- Job: the fixed nut of a hand-wound table lift. A Tr24x3 steel screw, greased, turns in it and climbs 220 mm.
- Datum: top end of the post that carries the nut; steel tube, 45 mm outside, 39 mm bore.
- The post has two opposite 4.5 mm holes for M4x8 screws, 33 mm below its top.
- Lower stop: the screw's 28 mm collar must land 6 mm above the datum. The 6 mm of screw under the collar has no thread.
- Upper stop: a 32 mm washer on the screw's end must land 40 mm below the datum.
- Loads: 860 N down in use, 270 N up when the table is lifted, 10.5 Nm of torque at the stops.
- A tube of 54 mm bore slides round the post.
- Needed: 300 a year.

Steel on steel would gall in a slow, loaded thread, so the nut is phosphor bronze, turned with its thread cut on the lathe.

The two stops set its length at 46 mm. A head of 45 mm, 6 mm thick, passes the load to the post's end. The 38.7 mm shank drops into the 39 mm bore.

The lowest 14 mm are bored out to 25.5 mm. The two M4 threads sit there, so their screws hold the nut against lifting and turning without touching the lead screw. The working thread is about 27 mm long.

At the lowest height the screw's plain neck enters the nut and about seven turns still carry: 860/(π x 22.5 x 1.5 x 7) = 1.2 MPa, light for greased bronze. The thread's major diameter is 24.5 mm, leaving room over the screw's crests. Cones at both ends of the thread lead the screw in.

The model, in CadQuery:

```python
"""Lead nut. Z runs up from its lower end; the post's top end, the datum, is at z = 40."""

from math import radians, tan
import cadquery as cq

HIGHEST = 950
HEIGHT = 875
EDGE = 0.5
LEAD = 3
FLANK = 15
NUT_BORE = 21
NUT_MAJOR = 24.5
GROOVE_TIP = 1.05
THREAD_CHAMFER = 2.25
POST_D = 45
NUT_L, NUT_HEAD, NUT_SHANK, NUT_RELIEF, NUT_RELIEF_L, NUT_SCREW_Z = 46, 6, 38.7, 25.5, 14, 7
RISE = HIGHEST - HEIGHT


def groove(root, mouth, z):
    """One turn of a trapezoidal thread's groove from z up, between the diameters of its root and its mouth."""
    half = GROOVE_TIP / 2 + abs(mouth - root) / 2 * tan(radians(FLANK))
    path = cq.Workplane(obj=cq.Wire.makeHelix(LEAD, LEAD, root / 2, cq.Vector(0, 0, z)))
    return (
        cq.Workplane("XZ")
        .polyline([(root / 2, z - GROOVE_TIP / 2), (mouth / 2, z - half), (mouth / 2, z + half), (root / 2, z + GROOVE_TIP / 2)])
        .close()
        .sweep(path, isFrenet=True)
    )


turn = groove(NUT_MAJOR, NUT_BORE - 1, (LEAD / 2 - RISE) % LEAD)

shank = cq.Workplane("XY").circle(NUT_SHANK / 2).extrude(NUT_L).faces("<Z").edges().chamfer(EDGE)
head = (
    cq.Workplane("XY", origin=(0, 0, NUT_L - NUT_HEAD))
    .circle(POST_D / 2)
    .extrude(NUT_HEAD)
    .faces(">Z")
    .edges()
    .chamfer(EDGE)
)
bore = (
    cq.Workplane("XZ")
    .polyline([
        (0, 0),
        (NUT_RELIEF / 2, 0),
        (NUT_RELIEF / 2, NUT_RELIEF_L),
        (NUT_BORE / 2, NUT_RELIEF_L + (NUT_RELIEF - NUT_BORE) / 2),
        (NUT_BORE / 2, NUT_L - THREAD_CHAMFER),
        (NUT_BORE / 2 + THREAD_CHAMFER, NUT_L),
        (0, NUT_L),
    ])
    .close()
    .revolve(360, (0, 0), (0, 1))
)
screw = cq.Workplane("XZ", origin=(0, 0, NUT_SCREW_Z)).circle(4 / 2).extrude(POST_D / 2, both=True)  # M4
nut = shank.union(head).cut(bore).cut(screw)

turns = [turn.val().translate(cq.Vector(0, 0, z)) for z in range(2 * LEAD, NUT_L + 1, LEAD)]
result = cq.Workplane(obj=nut.val().cut(*turns).clean())
```
